On the back of our artificial hand the wearer slides a small knob to choose which fingers close. The knob moves a selector bar on the far side of a 4 mm aluminium plate. Please design it.

Measure from the plate's face on the bar's side. The bar lies on that face and has a tapped M2.5 hole. The plate has a slot 4.7 mm wide, long enough for 4 mm of travel each way. The knob must carry the bar along, hold it to the plate and still let it slide. On the near side is a padded cover with an opening 11 mm wide and 19 mm long, centred on the knob's middle position; its outer surface is about 15.4 mm from the datum at the middle of the opening and slopes to about 13.7 mm at the lowest point of its edge. The knob should nowhere stand out by more than 1.5 mm, or sleeves and pockets will shift it. An M2.5 × 10 cap screw is to be used, with a 4.5 mm head. Shifting takes about 7 N from a fingertip. Sweat and rain get in. Ten a year.

I make it a stepped sleeve that the screw clamps to the bar. The spigot is 4.4 mm across, to slide in the 4.7 mm slot, and 4.15 mm long. That is 0.15 mm more than the plate, so the screw tightens against the bar and not on the plate, and the bar stays free. The shoulder behind it, 8 mm across, can't pass the slot, so it holds the bar down.

The knob's body is 10.5 mm long. The whole ends 14.65 mm from the datum. That is about 0.8 mm inside the cover's surface at the middle of the opening, and about 1 mm proud of the lowest point of its edge. In the 11 mm opening it has 1.5 mm on each side, and as much at each end of its travel.

A 5 mm bore from the outer end takes the screw's head and a key. It stops 1 mm short of the shoulder, and a 2.7 mm hole goes on through the spigot, so about 4.8 mm of the screw goes into the bar.

With 7 N to carry, 6061 is ample. It is turned from bar, tumbled and anodised against sweat.

The model, in FreeCAD:

```python
"""Selector knob. The datum is z = 0, and the knob runs down from it."""

import FreeCAD as App
import Part
from FreeCAD import Vector

SCREW = 2.5
PLATE_T = 4
SLIDER_D = 4.4
SLIDER_FLANGE = (6.5, 1)
KNOB_D = 8
KNOB_L = 10.5
FAR = 60  # a cut that goes right through

SLIDER_L = PLATE_T + 0.15
KNOB_BORE = 5

knob = Part.makeCylinder(KNOB_D / 2, KNOB_L, Vector(0, 0, -SLIDER_L - KNOB_L))
slider = Part.makeCylinder(SLIDER_D / 2, SLIDER_L, Vector(0, 0, -SLIDER_L))
part = knob.fuse(slider).removeSplitter()

bore = Part.makeCylinder((SCREW + 0.2) / 2, 2 * FAR, Vector(0, 0, -FAR))
part = part.cut(bore)

knob_bore = Part.makeCylinder(KNOB_BORE / 2, FAR, Vector(0, 0, -SLIDER_L - SLIDER_FLANGE[1]), Vector(0, 0, -1))
part = part.cut(knob_bore)

result = part
Part.show(result)
```
